The top piece of a camera head's neck. It clamps the camera's yoke down and holds the seal round the leads. Heights are from its seating face.

- It stands on a washer 68 mm across. The 32 mm passage for leads and connectors below must continue through it.
- Four M4 screws on a 48 mm circle pass down through it. The thread they enter begins 29 mm below the seating face and is 6 mm deep. Use stock screw lengths.
- Seal: three rubber discs, each 35 mm across and 3 mm thick, made for a 34 mm seat. They are pressed in last from above and must end flush.
- The tilting camera sweeps above; stay below 30 mm.
- A 100 N knock on the head goes through the clamped joint. It must not loosen.
- Outdoors. 12 a year.

The clamp must not relax, so the collar is metal: 6061-T6, turned, with the screw holes drilled and counterbored afterwards. Black anodising protects it outdoors.

Three discs need a seat 34 mm wide and 9 mm deep. Below it a 4 mm ledge with a 32 mm bore stops them and lets the connectors through. That makes the collar 13 mm high. A 0.6 mm chamfer leads the rubber in.

The counterbores are 7.5 mm deep, which leaves 5.5 mm under the screw heads. A stock 40 mm screw then enters the thread by 40 − 29 − 5.5 = 5.5 mm, nearly all of the 6 mm, without coming through.

The counterbores are 8 mm wide for 7 mm heads. On the 48 mm circle they leave 3 mm of metal to the seal's seat and, with an outside of 66 mm, 5 mm to the rim.

The part in CadQuery (millimetres):

```python
"""Collar."""

import cadquery as cq

CLEAR = {3: 3.4, 4: 4.5, 5: 5.5, 6: 6.6}  # ISO 273 clearance holes
STACK_PCD = 48
NECK_BORE = 32
COLLAR_D = 66
COLLAR_H = 13
COLLAR_SINK = 7.5
COLLAR_SINK_D = 8
SEAL_SEAT = 34
SEAL_T = 3
SEAL_LAYERS = 3
SEAL_LEAD = 0.6

bore, seat, rim, ledge = NECK_BORE / 2, SEAL_SEAT / 2, COLLAR_D / 2, COLLAR_H - SEAL_LAYERS * SEAL_T
section = [
    (bore, 0),
    (rim, 0),
    (rim, COLLAR_H - 1),
    (rim - 1, COLLAR_H),
    (seat + SEAL_LEAD, COLLAR_H),
    (seat, COLLAR_H - SEAL_LEAD),
    (seat, ledge),
    (bore, ledge),
]
collar = (
    cq.Workplane("XZ")
    .polyline(section)
    .close()
    .revolve(360, (0, 0), (0, 1))
    .faces(">Z")
    .workplane(origin=(0, 0, COLLAR_H))
    .polarArray(STACK_PCD / 2, 45, 360, 4)
    .cboreHole(CLEAR[4], COLLAR_SINK_D, COLLAR_SINK)
)

result = collar
```
